A bench shaker incubator that may weigh 27 kg needs its top and both sides closed against dripping water (IP31) by a cover that comes off for service, 600 a year. Measured in mm from the machine's middle (x), the upper front wall (y) and the bench (z), it meets the base, 358 wide with sides ending at z 146 and M4 threads at y 30 and 260, z 137; the frame's top flange at z 429, with M4 threads at y 12, x ±58.5, ±108.5 and ±158.5; and the rear panel, 358 wide and ending at y 335, with M4 threads in its sides at y 323, z 400. Below z 328 the frame's face stands 20 mm further forward and its flanks need closing too, and a rubber plug for a 12 mm hole belongs in the right side at y 25, z 365. The machine runs on 230 V, so the cover also needs an M4 earth stud under its top at x -145, y 270, for a lead from the chamber's back wall.

One sheet of 1 mm DC01 steel, laser-cut, bent twice and powder-coated, makes the top and both sides. The top therefore has no seam and no vents for drips to enter, only the six screw holes along its front.

About 0.33 m² of 1 mm steel weighs 2.6 kg; 1.5 mm sheet would add 1.3 kg to a machine that two people lift.

The sides end at z 128 and overlap the base by 18 mm, which puts the lower screws in the middle of the lap. Below z 328 each side has an ear reaching 20 mm forward, to close the flank of the frame.

No edge is turned inwards, so nothing hooks behind the frame or the base when the cover is drawn back and lifted. The 4.5 mm holes give each M4 screw 0.25 mm all round, for folding errors. The right side has the 12 mm hole for the plug. The earth stud, a bought M4 x 10, is welded to the bare sheet and masked before coating, as paint would insulate it; the model leaves it out.

The model, in OpenSCAD:

```openscad
// Cover.

$fn = 96;

eps = 0.01;
UP = [0, 0, 0];
RIGHT = [0, 90, 0];
SIDES = [-1, 1];
CLEAR = 4.5;  // clearance hole for M4

T = 1;
HALF = 180;
TOP = 430;
FRONT = -20;
REAR = 335;
COVER_HEM = 128;
LEDGE = 328;
PORT = [25, 365, 12];  // blanked port in the right side: y, z, diameter
TOP_SCREWS = [for (s = SIDES, x = [58.5, 108.5, 158.5]) [s * x, 12, TOP]];
HEM_SCREWS = [for (s = SIDES, y = [30, 260]) [s * HALF, y, 137]];
CORNER_SCREWS = [for (s = SIDES) [s * HALF, REAR - 12, 400]];

// An upright outline with its two top corners rounded.
module outline(half, bottom, top, r) {
    hull() {
        for (s = SIDES)
            translate([s * (half - r), top - r])
                circle(r);
        translate([-half, bottom])
            square([2 * half, 1]);
    }
}

// The folded sheet: two sides and the top, from y = 0 to the rear.
module bent() {
    translate([0, REAR, 0])
        rotate([90, 0, 0])
            linear_extrude(REAR)
                difference() {
                    outline(HALF, COVER_HEM, TOP, 2 * T);
                    outline(HALF - T, COVER_HEM - 1, TOP - T, T);
                }
}

// Holes that reach to both sides of each seat.
module bores(seats, d, axis, reach = 6) {
    for (p = seats)
        translate(p)
            rotate(axis)
                cylinder(d = d, h = 2 * reach, center = true);
}

difference() {
    union() {
        bent();
        // the sides reach forward beside the frame
        for (x = [-HALF, HALF - T])
            translate([x, FRONT, COVER_HEM])
                cube([T, -FRONT + eps, LEDGE - COVER_HEM]);
    }
    bores(TOP_SCREWS, CLEAR, UP);
    bores(concat(HEM_SCREWS, CORNER_SCREWS), CLEAR, RIGHT);
    bores([[HALF, PORT[0], PORT[1]]], PORT[2], RIGHT);
}
```
